A lift table hangs on two upright plates; this one sets its squareness. Datum: table's underside, mid-width, at the plane of the guide blocks; x outward, z up, mm.

- Four guide blocks, 27 wide, at y ±36, z −140 and −195; M3 on 20 (y) by 15 (z). The pair at y 36 is the reference.
- Lifting beam: its end, 24 wide, meets the same plane from z −161 to −139, with four M4 threads on a 12 square.
- Table: M6 at y 0 and ±57.5, 6 mm dowels at ±40, all at x 4.
- Below z −21 a cover limits it to y ±54, x 15.
- Below z −204 it dips into a well in the base: y ±55, x 11.5, corners of radius 5.5, floor at z −214.
- Load: 267 N down onto the beam, and at each block 90 N along x and 90 N along y.
- Assembled from outside with straight keys.
- 200 a year.

Squareness comes from faces cut together, so this is a 12 mm plate of 6061, milled.

The blocks and the beam are let in 2 mm. The edge of one pocket is a shoulder at y 22.5 that lies against the reference blocks. The other pocket has 0.5 mm of play, so the two rails cannot fight. The beam's pocket ends in a ledge that rests on the beam. The load goes through it and not through the screws: 267 N on 24 by 2 mm is 6 MPa.

The table's outer screws sit at y ±57.5, but the cover allows only 54 lower down. So the plate is 102 mm wide and spreads into ears in its top 17 mm, with 8 mm radii at the neck. M6 threads in the top edge leave 3 mm of metal on each side.

All side screws enter from outside and are sunk 5 mm. A window of 66 by 89 mm takes out about 0.19 kg.

CAD program (build123d, mm):

```python
"""Wide carriage.

The origin is at the plate's foot, in the middle of its width and thickness: x is 4 less than in the brief, z 210 more.
"""

import math
from build123d import *

DOWN, UP, OVERRUN = 15, 85, 2  # to the limit sensors, then on to the buffers
LOWEST, HIGHEST = -DOWN - OVERRUN, UP + OVERRUN
PITCH = {2.5: 0.45, 3: 0.5, 4: 0.7, 5: 0.8, 6: 1}
CLEAR = {2.5: 2.9, 3: 3.4, 4: 4.8, 5: 5.8, 6: 6.6}  # ISO 273; coarse for M4 and M5, in whose play the guides and the nut are aligned
COUNTERBORE = {3: 6.5, 4: 8, 5: 10, 6: 11}
THREAD_DEPTH = {2.5: 5.5, 3: 7, 4: 9.5, 5: 11, 6: 11}
DOWEL_D = 6
DOWEL_HOLE = 10
DOWEL_GRIP = 0.02
LEAD_IN = 0.5
FLOOR = 12
TOP = 260
TABLE_T = 15
UNDER = TOP - TABLE_T
WIDE_BOLTS = (-57.5, 0, 57.5)
TABLE_DOWELS = (-40, 40)  # in the wide carriage
RAIL_L = 200
BLOCK_W = 27
BLOCK_HOLES = (20, 15)
BLOCK_PITCH = 55
RAIL_Y = 36
CARRIAGE_T, SEAT = 12, 2  # blocks and beam are let into the carriage plates this far
UPRIGHT_H = RAIL_L + 1
HEAD_Z = FLOOR + UPRIGHT_H
WINDOW_R = 8
THRUST_W = 7
THRUST_Z = 23
THRUST_TOP = THRUST_Z + 2 * THRUST_W
CAP_T = 4
CAP_SPIGOT = 2
CAP_Z = THRUST_TOP + CAP_SPIGOT
BUFFER_T = 10
PAD_H = 20
NUT_FLANGE_T = 8
NUT_RING_T = 6
NUT_Z = CAP_Z + CAP_T + BUFFER_T + NUT_RING_T - LOWEST
BEAM_Z = NUT_Z + NUT_FLANGE_T
BEAM_H = HEAD_Z - PAD_H - HIGHEST - BEAM_Z
BEAM_SEAT_Y = (-20, 17)
BLOCK_SEAT_TOP = 127
SEAT_R = 4
SEAT_PLAY = 0.5
BLOCK_SHOULDER = RAIL_Y - BLOCK_W / 2
BEAM_SCREWS = (12, 12)
CARRIAGE_FOOT = 35
CARRIAGE_Y = 51
CARRIAGE_SINK = 5
CARRIAGE_H = UNDER - CARRIAGE_FOOT
EAR_Y, EAR_H = 65, 17
CARRIAGE_WINDOW_Z, CARRIAGE_RIB = (133, 222), 18
BLOCK_Z = [FLOOR + UPRIGHT_H / 2 - (HIGHEST + LOWEST) / 2 + k * BLOCK_PITCH / 2 for k in (-1, 1)]
RIGHT = (1, 0, 0)


def facing(way, x, y, z):
    """The place of a hole or screw on a face that looks this way."""
    return Plane((x, y, z), z_dir=way).location


def corners(width, height):
    return [(i * width / 2, j * height / 2) for i in (-1, 1) for j in (-1, 1)]


def tapped(places, d, depth=None):
    """Blind threads, drilled three pitches deeper."""
    depth = depth or THREAD_DEPTH[d]
    with Locations(*places):
        for diameter, length in ((d, depth), (d - PITCH[d], depth + 3 * PITCH[d])):
            Cylinder(diameter / 2, length, align=(Align.CENTER, Align.CENTER, Align.MAX), mode=Mode.SUBTRACT)


def drilled(places, d, depth, mouth=0):
    """Plain holes or through threads, countersunk at 90 degrees to the diameter of the mouth."""
    down = (Align.CENTER, Align.CENTER, Align.MAX)
    with Locations(*places):
        Cylinder(d / 2, depth, align=down, mode=Mode.SUBTRACT)
        if mouth:
            Cone(d / 2, mouth / 2, (mouth - d) / 2, align=down, mode=Mode.SUBTRACT)


def seat(places, d, depth):
    """Reamed or bored holes with a lead-in."""
    drilled(places, d, depth, d + 2 * LEAD_IN)


def counterbored(places, d, sink, depth):
    drilled(places, CLEAR[d], depth)
    drilled(places, COUNTERBORE[d], sink)


edge = -CARRIAGE_Y
ear = -EAR_Y
sides = {1: 0, -1: SEAT_PLAY}
bolts = WIDE_BOLTS
dowels = TABLE_DOWELS
ledge_play = 0

low, high = (z - CARRIAGE_FOOT for z in CARRIAGE_WINDOW_Z)
neck, beam, face = CARRIAGE_H - EAR_H, BEAM_Z - CARRIAGE_FOOT, CARRIAGE_T / 2
with BuildPart() as plate:
    with BuildSketch(Plane.YZ) as outline:
        with Locations((edge, 0)):
            Rectangle(CARRIAGE_Y - edge, CARRIAGE_H, align=Align.MIN)
        with Locations((ear, neck)):
            Rectangle(EAR_Y - ear, EAR_H, align=Align.MIN)
        fillet([v for v in outline.vertices() if math.dist((abs(v.X), v.Y), (CARRIAGE_Y, neck)) < 1], WINDOW_R)
        with Locations(((edge + CARRIAGE_Y) / 2, (low + high) / 2)):
            RectangleRounded(CARRIAGE_Y - edge - 2 * CARRIAGE_RIB, high - low, WINDOW_R, mode=Mode.SUBTRACT)
    extrude(amount=face, both=True)
    with BuildSketch(Plane.YZ.offset(-face)):
        with Locations((BEAM_SEAT_Y[0], beam + BEAM_H + ledge_play)):  # this pocket's upper wall is a ledge over the beam
            RectangleRounded(BEAM_SEAT_Y[1] - BEAM_SEAT_Y[0], BEAM_H + 1, SEAT_R, align=(Align.MIN, Align.MAX))
        with Locations(*[(k * (BLOCK_SHOULDER - play + BLOCK_W), BLOCK_SEAT_TOP - CARRIAGE_FOOT) for k, play in sides.items()]):
            RectangleRounded(2 * BLOCK_W, CARRIAGE_H, SEAT_R, align=(Align.CENTER, Align.MAX))
    extrude(amount=SEAT, mode=Mode.SUBTRACT)
    counterbored([facing(RIGHT, face, y, beam + BEAM_H / 2 + z) for y, z in corners(*BEAM_SCREWS)], 4, CARRIAGE_SINK, CARRIAGE_T)
    counterbored([facing(RIGHT, face, k * RAIL_Y + y, middle + z - CARRIAGE_FOOT) for k in sides for middle in BLOCK_Z for y, z in corners(*BLOCK_HOLES)],
                 3, CARRIAGE_SINK, CARRIAGE_T)
    tapped([(0, y, CARRIAGE_H) for y in bolts], 6)
    if dowels:
        seat([(0, y, CARRIAGE_H) for y in dowels], DOWEL_D - DOWEL_GRIP, DOWEL_HOLE)

result = plate.part
```
